A plastic cover closes the service opening in a robot's shoulder. The joint between them must keep out dust and splashes (IP54), also after the cover has been opened many times.

Heights z are above the arm's foot; x is across.

- The seam is an oval about 170 mm wide, from z 202 to 438. It is flat above z 305; below that it bends in one direction at 165 mm radius.
- The casting's seat is 8 mm wide. The cover's lip is 1.2 mm thick and leans in over the seat: at the foam's top it takes the outer 2.1 mm at the upper end of the oval, 2.4 at the sides and 3.6 at the lower end.
- Inside the lip, the cover's rim presses on the gasket with an edge 1.6 mm thick, and with a ring round each sleeve.
- With the cover closed, 2 mm of height is left, give or take 0.15.
- Steel sleeves of 4.5 mm pass through at x 0, z 216 and 417; x ±56, z 250; x ±73, z 320; x ±59, z 385.
- The thin cover must not bow between screws.

A thin plastic cover can't press solid rubber evenly between eight screws, so the gasket is soft closed-cell EPDM foam. At 3 mm thick it is squeezed to 2. With the moulding's 0.15 mm either way, a sheet of exactly 3 mm is squeezed by 28 to 38 %. Foam sheet can vary more than the moulding, so it must be ordered to 3 mm, give or take 0.3. The squeeze then stays between 20 and 44 %, enough to seal and light on the cover.

The seam bends in one direction only, so a flat gasket follows it without folds. That allows cutting from sheet on a steel-rule die, a cheap tool.

The band is 4.5 mm wide and lies 0.2 mm inside the cover's lip. The cover's rim squeezes only its outer 1.5 to 2 mm; the rest steadies it and ties it to the lugs. At the lower end of the oval, lip, gap and band need 3.6 + 0.2 + 4.5 = 8.3 mm, so the band reaches just past the inner edge of the 8 mm seat. That does no harm, as nothing presses on it there. At each sleeve it widens into a lug with a hole, so no screw opens a leak path. The sleeves stand aslant to the foam where the seam is steep, and the holes there grow from 4.7 mm round to an oval, at the lowest sleeve 5.8 mm wide and 7.5 long on the flat sheet.

The model, in build123d:

```python
"""Shoulder gasket of closed-cell EPDM foam, which the cover squeezes by a third. Drawn unsqueezed and bent, as it lies on the deck (the casting's seat);
the die needs its outline unrolled. z is the height above the arm's foot, y points out toward the cover. The branches for a wrist seam are not used here."""

import math
from collections import namedtuple
from functools import cache
from build123d import *

WRIST_OFFSET = 150
SHOULDER_ROWS = ((-96, 127, 96, 127, 96), (-96, 170, 96, 190, 96), (-96, 232, 96, 311, 96), (-96, 255, 96, 394, 96),
                 (-98, 260, 43, 446, 93), (-103, 260, -35, 444, 90), (-108, 260, -108, 440, 90))
WRIST_ROWS = ((-77, -99, -77, -201, 51), (-68, -99, -40, -201, 51), (-59, -99, 10, -201, 51), (-53, -96, 45, -195, 51),
              (-51, -91, 51, -155, 51), (-51, -87, 51, -118, 51), (-51, -83, 51, -83, 51))
DECK = 7
DECK_LAND = 8
LUG_R = 5.5
BRIDGE_W = 8
GASKET_T = 1
GASKET_INSET = 0.8
COVER_LIP = 1.2
FOAM_T = 3
FOAM_ROOM = 2
FOAM_W = 4.5
FOAM_PLAY = 0.2
LIMITER_D = 4.5
Seam = namedtuple("Seam", "rows side tip z h slope knee radius screws bridge m deck", defaults=(None, 3, DECK))
SHOULDER_SEAM = Seam(SHOULDER_ROWS, 1, -1, 455, 31, 5.7, 305, 165, ((0, 216), (56, 250), (73, 320), (59, 385), (0, 417)))
WRIST_SEAM = Seam(WRIST_ROWS, 1, 1, -215, -44, 15, -195, 135, ((42, -127), (20, -193)), None, 2.5, 11)
WRIST_WINDOW_R = 41
WRIST_FOOT_D = 5


def sin(degrees):
    return math.sin(math.radians(degrees))


def cos(degrees):
    return math.cos(math.radians(degrees))


def tan(degrees):
    return math.tan(math.radians(degrees))


def faired(rows, u):
    """The row at u (0 to the last row's number) on the cubic spline that the guide rows control."""
    rows = [[2 * a - b for a, b in zip(rows[0], rows[1])], *rows, [2 * a - b for a, b in zip(rows[-1], rows[-2])]]
    k = max(0, min(int(u), len(rows) - 4))
    t = u - k
    weights = ((1 - t) ** 3, 3 * t ** 3 - 6 * t * t + 4, -3 * t ** 3 + 3 * t * t + 3 * t + 1, t ** 3)
    return [sum(w * row[i] for w, row in zip(weights, rows[k:])) / 6 for i in range(5)]


def skin_point(rows, u, angle, depth=0):
    """A point of the oval section at u, angle 0 on the outside of the bend, depth under the skin."""
    def point(u, angle):
        y0, z0, y1, z1, half = faired(rows, u)
        share = (1 + cos(angle)) / 2
        return Vector(half * sin(angle), y0 + (y1 - y0) * share, z0 + (z1 - z0) * share)

    here = point(u, angle)
    if not depth:
        return here
    inward = point(u, angle + 180) - here
    normal = (point(u + 0.01, angle) - point(u - 0.01, angle)).cross(point(u, angle + 1) - point(u, angle - 1)).normalized()
    if u in (0, len(rows) - 1):
        normal = inward.normalized()
    return here + normal * math.copysign(1, normal.dot(inward)) * depth


@cache
def skin(rows, depth=0):
    """A link's outer body, lofted round its bend through oval sections; with depth, the room inside it."""
    sections = [[skin_point(rows, k / 4, 200 + angle, depth) for angle in range(0, 361, 10)] for k in range(4 * len(rows) - 3)]
    mantle = Face.make_surface_from_array_of_points(sections, tol=0.08 if depth > COVER_LIP else 0.02, min_deg=3, max_deg=5)
    ends = [Face(Wire(edge)) for edge in mantle.edges() if (edge @ 0 - edge @ 1).length < 0.001]
    return Solid(Shell([mantle, *ends]))


def seam_point(seam, run, lift=0):
    """(y, z) of the seam, run mm along it from the knee, lifted toward the cover."""
    angle = seam.slope + math.degrees(max(run, 0) / seam.radius)
    along = seam.radius * (sin(angle) - sin(seam.slope)) + min(run, 0) * cos(angle) - lift * sin(angle)
    rise = seam.radius * (cos(seam.slope) - cos(angle)) + min(run, 0) * sin(angle) + lift * cos(angle)
    return seam.side * (seam.h + abs(seam.knee - seam.z) * tan(seam.slope) + rise), seam.knee + seam.tip * along


def seam_run(seam, z):
    along = seam.tip * (z - seam.knee)
    if along < 0:
        return along / cos(seam.slope)
    return seam.radius * (math.asin(min(along / seam.radius + sin(seam.slope), 1)) - math.radians(seam.slope))


def seam_height(seam, z):
    return seam.side * seam_point(seam, seam_run(seam, z))[0]


def seam_slope(seam, z):
    return seam.slope + math.degrees(max(seam_run(seam, z), 0) / seam.radius)


def seam_ends(seam):
    """The runs between which the seam crosses its link."""
    crest = max(seam.side * row[2] for row in seam.rows) + 8
    rise = crest - seam_height(seam, seam.knee)
    return seam_run(seam, seam.z), seam.radius * (math.acos(cos(seam.slope) - rise / seam.radius) - math.radians(seam.slope))


def cover_side(seam, lift=0, half=110, over=60):
    """All that lies on the cover's side of a seam."""
    first, last = seam_ends(seam)
    a, knee, mid, b = (seam_point(seam, run, lift) for run in (first, 0, last / 2, last))
    top = b[0] + seam.side * over
    with BuildPart() as side:
        with BuildSketch(Plane.YZ.offset(-half)):
            with BuildLine():
                ThreePointArc(knee, mid, b)
                Polyline(b, (top, b[1]), (top, a[1]), a, knee)
            make_face()
        extrude(amount=2 * half, dir=(1, 0, 0))
    return side.part


@cache
def seam_rim(seam, depth=0, lift=0):
    """The line in which a seam meets the skin, laid flat: x and run. With depth and lift, so far under the skin and over the seam."""
    rim = (skin(seam.rows, depth) & cover_side(seam, lift)).faces().filter_by(GeomType.BSPLINE).sort_by(SortBy.AREA)[-1].outer_wire()
    return [Vector(p.X, seam_run(seam, p.Z + seam.tip * lift * sin(seam_slope(seam, p.Z)))) for p in rim.positions([(k + 0.5) / 48 for k in range(48)])]


def seam_outline(seam, inset, depth=0, lift=0):
    """(x, z) round a seam's rim, drawn in by inset."""
    flat = seam_rim(seam, depth, lift)
    turn = math.copysign(1, sum(a.cross(b).Z for a, b in zip(flat, flat[1:] + flat[:1])))
    drawn = [p + Vector(0, 0, turn).cross(b - a).normalized() * inset for a, p, b in zip(flat[-1:] + flat, flat, flat[1:] + flat[:1])]
    return [(p.X, seam_point(seam, p.Y)[1]) for p in drawn]


def seam_screws(seam):
    return [(side * x, z) for x, z in seam.screws for side in ((1, -1) if x else (1,))]


def lugged(seam, outline):
    """An opening in x and z, with a lug at each screw."""
    edge = Edge.make_spline([Vector(p) for p in seam_outline(seam, 0)], periodic=True)
    with BuildSketch() as opening:
        with BuildLine():
            Spline(*outline, periodic=True)
        make_face()
        for screw in seam_screws(seam):
            SlotCenterPoint(edge.closest_points(screw)[0], screw, 2 * LUG_R, mode=Mode.SUBTRACT)
    return opening.sketch


def window(seam, bridged=True):
    """The opening in the deck, in x and z."""
    with BuildSketch() as opening:
        if seam is WRIST_SEAM:
            with Locations((0, -WRIST_OFFSET)):
                Circle(WRIST_WINDOW_R)
        else:
            add(lugged(seam, seam_outline(seam, DECK_LAND)))
        if seam.bridge and bridged:
            with Locations((0, seam.bridge)):
                Rectangle(200, BRIDGE_W, mode=Mode.SUBTRACT)
    return opening.sketch


def through_y(sketch):
    with BuildPart() as prism:
        extrude(Plane.XZ.offset(-400) * sketch, amount=800, dir=(0, -1, 0))
    return prism.part


def gasket_outline(seam):
    wrist = seam is WRIST_SEAM
    with BuildSketch() as outline:
        with BuildLine():
            Spline(*(seam_outline(seam, GASKET_INSET) if wrist else seam_outline(seam, FOAM_PLAY, COVER_LIP, FOAM_ROOM)), periodic=True)
        make_face()
        add(window(seam) if wrist else lugged(seam, seam_outline(seam, FOAM_PLAY + FOAM_W, COVER_LIP, FOAM_ROOM)), mode=Mode.SUBTRACT)
        for x, z in seam_screws(seam):
            lean = 0 if wrist else FOAM_ROOM / 2 * sin(seam_slope(seam, z))  # the sleeves stand aslant to the gasket
            with Locations((x, z + seam.tip * lean)):
                Circle(WRIST_FOOT_D / 2 + 0.8 if wrist else LIMITER_D / 2 + lean, mode=Mode.SUBTRACT)
    return outline.sketch


def gasket_t(seam):
    return GASKET_T if seam is WRIST_SEAM else FOAM_T


seam = SHOULDER_SEAM

seat = [face for face in (cover_side(seam) & through_y(gasket_outline(seam))).faces() if seam.side * face.normal_at().Y < -0.3]
with BuildPart() as gasket:
    add(Solid.thicken(Shell(seat), -gasket_t(seam)))

result = gasket.part
```
